- Pivot on one side of a panning camera head; the head's wires run through it.
- Datum: the head's middle plane, lengths outward along the pan axis.
- Head: 8 mm bore, open from its face at 21 inward to the centre; O-ring 7.5 x 1.5 in a groove of the bore at 14.3; M3 radial screw at 17.5.
- Fork: wall from 21.5; rotary seal 8 x 12 x 3 from 22.2; flanged ball bearing 8 x 12 x 2.5 from 25.3 to 27.8. A cover closes the room at 31, and the wires must bend round under it.
- The wires come with a plug of 2 x 2.8 already fitted.
- Motion: 135 degrees each way, slow. Load: up to 114 N across.
- Dirty water and grit reach the gap between head and fork.
- 150 a year.

The plug sets the bore: its diagonal is 3.44, so 3.6 lets it through. That leaves a wall of 2.2 in a 7.98 pin, and 114 N acting 5.5 mm from the bearing gives only 13 MPa.

Wear matters more than strength. Grit reaches the seal's lip, so I take stainless 420, with the track hardened and ground. It is turned from bar first.

The pin slides in from outside. Its inner end tapers over 0.8 mm to lead it through the O-ring. A flat 0.5 deep takes the head's set screw; it begins at 15.7, outboard of the ring, so water that creeps in along the screw is still stopped. But on the way in the flat passes the rotary seal's lip, and a square outer end, a step 0.5 high, could cut that lip. So from 19.3 this end slopes out to the surface at 30 degrees, which takes it to 20.2, still inside the head. After grinding, the flat's edges are rounded and polished by hand, which the model doesn't show. The inner end stays square, as a slope like that would reach in under the O-ring; so the rotary seal is renewed whenever the pin has been drawn out.

At the outer end a 9.2 step meets only the bearing's inner ring, with a 12 mm flange behind it. The pin ends at 28.8, which leaves 2.2 under the cover, and the bore's mouth is countersunk where the wires turn.

The model, in CadQuery:

```python
"""Wire trunnion."""

from math import radians, tan
import cadquery as cq

FORK_FLOOR = 27.8
PAN_GEAR_Y = 28
TRUNNION_D, TRUNNION_IN, TRUNNION_SCREW, TRUNNION_BORE = 7.98, 12, 17.5, 3.6  # a slip fit in the bearing and in the head


def trunnion_blank():
    """Half the section of the turned piece, as (radius, height) points."""
    end, d = PAN_GEAR_Y + 0.8, 12
    collar = [(TRUNNION_D, FORK_FLOOR), (9.2, FORK_FLOOR), (9.2, PAN_GEAR_Y), (d, PAN_GEAR_Y), (d, end)]
    corners = [
        (TRUNNION_BORE, TRUNNION_IN),
        (TRUNNION_D - 1, TRUNNION_IN),
        (TRUNNION_D, TRUNNION_IN + 0.8),
        *collar,
        (TRUNNION_BORE + 2.5, end),
        (TRUNNION_BORE, end - 1.25),
    ]
    return [(diameter / 2, z) for diameter, z in corners]


pin = cq.Workplane("XZ").polyline(trunnion_blank()).close().revolve(360, (0, 0, 0), (0, 1, 0))

floor, start, end = TRUNNION_D / 2 - 0.5, TRUNNION_SCREW - 1.8, TRUNNION_SCREW + 1.8
flat = (
    cq.Workplane("XZ")
    .polyline([(floor, start), (floor, end), (floor + 1, end + 1 / tan(radians(30))), (floor + 1, start)])  # its outer end slopes out, to spare the seal's lip
    .close()
    .extrude(TRUNNION_D, both=True)
)
pin = pin.cut(flat)  # the set screw's flat; its edges are rounded and polished after grinding

result = pin
```
